- Shelf for the controller, terminals and valve board in a 19-inch rack. u runs from the rack's middle, y rearward from the frame's front.
- Slotted uprights, faces 490 apart, take M6 bolts at y = 112 and 292, 14 below the shelf's top. They are welded, so allow a 0.5 shim each side.
- On top, M3 fixings: device rail at u = ±200, y = 229; wiring duct at (-170, 151), (225, 151), (10, 307), (225, 307).
- Circuit board, held clear at six M3 points: u = -11, 63, 137; y = 56, 124.
- Six cable glands below, at y = 301: M12 at u = -176, -152, -128; M16 at -98, -66, -34. They must connect the cables' screens to the shelf, which is earthed through the device rail.
- At the shelf's height, a touch screen in front reaches back to y = 37. A case underneath ends at y = 244.
- Gear weighs 16 N. 40 a year.

The glands settle the material. They earth the cable screens through the sheet, and paint would insulate them, so the shelf is 1.5 galvanised steel, left bare. It is laser cut and folded.

It is 489 wide, which leaves 0.5 a side for shims. Two side lips, 26 deep, hang down and take the bolts; 8.7 of metal remains under each hole.

The front edge lies at y = 48, 11 behind the touch screen. The rear edge is at 320, so the glands hang well behind the case below and their cables clear it.

Front and rear edges stay flat. Gear and sheet together weigh about 32 N. Spread over 489 they give 32 x 489/8 = 1,960 N mm on about 100 mm³, or 20 MPa.

Studs and standoffs are pressed into 3 and 4.2 holes, so the gear is fixed from above without anyone holding nuts underneath.

The part in FreeCAD (millimetres):

```python
"""Control shelf."""

import FreeCAD as App
import Part
from FreeCAD import Vector

X, Z = Vector(1, 0, 0), Vector(0, 0, 1)
BOTH = (-1, 1)
RACK_OPENING = 490
UPRIGHT_YS = (112, 292)
SHEET, SHELF_LIP, SHELF_BOLT, CLINCH_HOLE = 1.5, 26, 14, 4.2
SHELF_SHIM = 0.5  # chosen to suit the welded uprights
SHORT_SHELF = (48, 320)
GLANDS = {"flow": (-176, 12), "air": (-152, 12), "fore gauge": (-128, 12), "power": (-98, 16), "drive": (-66, 16), "gauge": (-34, 16)}  # u and thread in the control shelf
GLAND_Y = 301
GLAND_PLAY = 0.3
CONTROL_RAIL_Y = 229
CONTROL_RAIL_STUD = 200
VALVE_BOARD_AT = (63, 90)
VALVE_BOARD_POSTS = [(74 * a, 34 * b, 0) for a in (-1, 0, 1) for b in BOTH]
DUCT_PITCH = 20
DUCTS = {"power": ((-150, 186), (-150, 402), 188), "control": ((-190, 151), (-10, 307), 225)}  # u and y where the front and rear lengths start, and u of the length that joins them
DUCT_STUDS = {name: [(u, y) for start, y in (front, rear) for u in (start + DUCT_PITCH, cross)] for name, (front, rear, cross) in DUCTS.items()}


def pan(wide, deep, t, lip):
    """Sheet on z = 0 with lips bent up at +x and -x; the inside radius is one thickness."""
    piece = Part.makeBox(wide, deep, lip, Vector(-wide / 2, -deep / 2, 0))
    piece = piece.cut(Part.makeBox(wide - 2 * t, deep, lip - t, Vector(t - wide / 2, -deep / 2, t)))
    for z, radius in ((0, 2 * t), (t, t)):
        bends = [e for e in piece.Edges if abs(e.CenterOfMass.z - z) < 0.01 and abs(e.CenterOfMass.x) > 1]
        piece = piece.makeFillet(radius, bends)
    return piece


def shelf(span, holes=()):
    """Its top lies on z = 0 and its lips point to +z; y runs toward the front from the middle of its depth, which is the brief's y = 184."""
    middle = sum(span) / 2
    piece = pan(RACK_OPENING - 2 * SHELF_SHIM, span[1] - span[0], SHEET, SHELF_LIP)
    drills = [Part.makeCylinder(6.6 / 2, RACK_OPENING, Vector(-RACK_OPENING / 2, middle - y, SHELF_BOLT), X) for y in UPRIGHT_YS]
    for u, y, d in holes:
        drills.append(Part.makeCylinder(d / 2, SHEET, Vector(u, middle - y, 0), Z))
    return piece.cut(drills)


posts = [(VALVE_BOARD_AT[0] + u, VALVE_BOARD_AT[1] + y, CLINCH_HOLE) for u, y, _ in VALVE_BOARD_POSTS]
studs = [(s * CONTROL_RAIL_STUD, CONTROL_RAIL_Y) for s in BOTH] + DUCT_STUDS["control"]

result = shelf(SHORT_SHELF, [(u, y, 3) for u, y in studs] + posts + [(u, GLAND_Y, d + GLAND_PLAY) for u, d in GLANDS.values()])
Part.show(result)
```
